Inside a mobile robot's chassis, cable bundles run lengthwise above the battery and above the drive motors. This bar holds them up at six places.

- It spans two steel side plates whose faces are 380 apart.
- Bundles lie on top, anywhere across the width, and must be easy to tie down and to re-tie. Single cables are up to 9 mm thick.
- Height available between the battery and the cables: 12.
- Load: the cables, and a fitter's tug of 100 N at mid-span.
- Damp air.
- Quantity: 600 a year.

At 600 a year this should be one flat cut with nothing to bend or screw. It is a strip of S235, 380 x 25 x 3 mm, laser-cut and welded between the side plates. At 3 mm it leaves 9 of the 12 mm free above the battery. Against the damp it is painted with the frame after welding.

The laser leaves sharp edges, and cables and ties would chafe on them as the robot drives. So all edges of the top and underside, those of the slots too, are rounded by 0.5 mm before the bar is welded in.

Twelve slots, 30 mm apart, run across the width to 23 mm from each side plate, so a bundle can be tied wherever it lies between the outermost two. One that lies closer to a side plate has no slot beyond it, and must be drawn in past the last slot to be tied. A tie goes down one slot and up the next. Each slot is 10 mm long in the direction of the cables, to pass the tie's width, and 4 mm wide.

The slots leave 15 mm of steel. With both ends welded, a 100 N tug at the middle gives about 4 N m at the nearest slot, or 182 MPa with the edges rounded. That is under S235's yield of 235 MPa.

The model, in FreeCAD:

```python
"""Loom bar. It carries the loom clear of the battery, or of the drives."""

import FreeCAD as App
import Part
from FreeCAD import Vector

BAY = 190  # half the room between the side plates
BOARD_T = 3


def slot(w, h, x):
    """A slot of w by h along y, centred on x, through the board."""
    r = w / 2
    y = h / 2 - r
    a, b = Vector(x - r, -y, 0), Vector(x + r, -y, 0)
    c, d = Vector(x + r, y, 0), Vector(x - r, y, 0)
    outline = Part.Wire([
        Part.Arc(a, Vector(x, -h / 2, 0), b).toShape(),
        Part.LineSegment(b, c).toShape(),
        Part.Arc(c, Vector(x, h / 2, 0), d).toShape(),
        Part.LineSegment(d, a).toShape(),
    ])
    return Part.Face(outline).extrude(Vector(0, 0, BOARD_T))


bar = Part.makeBox(2 * BAY, 25, BOARD_T, Vector(-BAY, -12.5, 0))
bar = bar.cut([slot(4, 10, x) for x in range(-165, 166, 30)])  # for cable ties
rims = [e for e in bar.Edges if abs(e.CenterOfMass.z - BOARD_T / 2) > BOARD_T / 2 - 0.01]
bar = bar.makeFillet(0.5, rims)  # so that cables and ties don't chafe

result = bar
Part.show(result)
```
